Cables pass through the elbow of a small robot arm, behind a round opening in the arm's outer face. The opening is used to reach them during repairs; this part shuts it.

- Datum: the elbow axis and the floor of the recess.
- Recess: 42.5 mm across, 2 mm deep.
- Opening in its floor: 22 mm across.
- Four M3 threads in the floor, on a 31 mm circle, 90° apart and only 4 mm long. Cables lie right behind them, so no screw may come through.
- May stand up to 3 mm out of the arm's face, screw heads included.
- In plain view, and knocked now and then; no other load.
- 200 a year.

Short threads with cables behind them decide the thickness. The disc is 4 mm thick, with counterbores 2.5 mm deep, so 1.5 mm lies under each screw head. An M3 x 5 screw then enters 3.5 mm of the 4 mm thread and ends 0.5 mm short of the cables.

The disc is 42 mm across and drops into the recess with 0.25 mm all round. It stands 2 mm out of the arm's face, and the screw heads 0.5 mm more, which keeps within the 3 mm allowed. A 0.5 mm chamfer takes the sharp edge off the part that stands out.

Being round and on show, it is turned from 6061 bar, then drilled and counterbored. The counterbores are 6 mm across for a 5.5 mm head and leave 2.5 mm to the rim.

The part in FreeCAD (millimetres):

```python
"""Elbow cap."""

import math
import FreeCAD as App
import Part
from FreeCAD import Vector

CLEAR = {3: 3.4}


def ring(pcd, count, start=0):
    angles = [math.radians(start + 360 * k / count) for k in range(count)]
    return [(pcd / 2 * math.cos(a), pcd / 2 * math.sin(a)) for a in angles]


CAP_D = 42
CAP_T = 4
CAP_SCREWS = ring(31, 4)
SEAT_D = 6
SEAT_DEPTH = 2.5
CHAMFER = 0.5

body = Part.makeCylinder(CAP_D / 2, CAP_T - CHAMFER)
rim = Part.makeCone(CAP_D / 2, CAP_D / 2 - CHAMFER, CHAMFER, Vector(0, 0, CAP_T - CHAMFER))
cap = body.fuse(rim).removeSplitter()

cuts = []
for x, y in CAP_SCREWS:
    cuts.append(Part.makeCylinder(SEAT_D / 2, SEAT_DEPTH + 1, Vector(x, y, CAP_T - SEAT_DEPTH)))
    cuts.append(Part.makeCylinder(CLEAR[3] / 2, CAP_T + 2, Vector(x, y, -1)))

result = cap.cut(cuts)
Part.show(result)
```
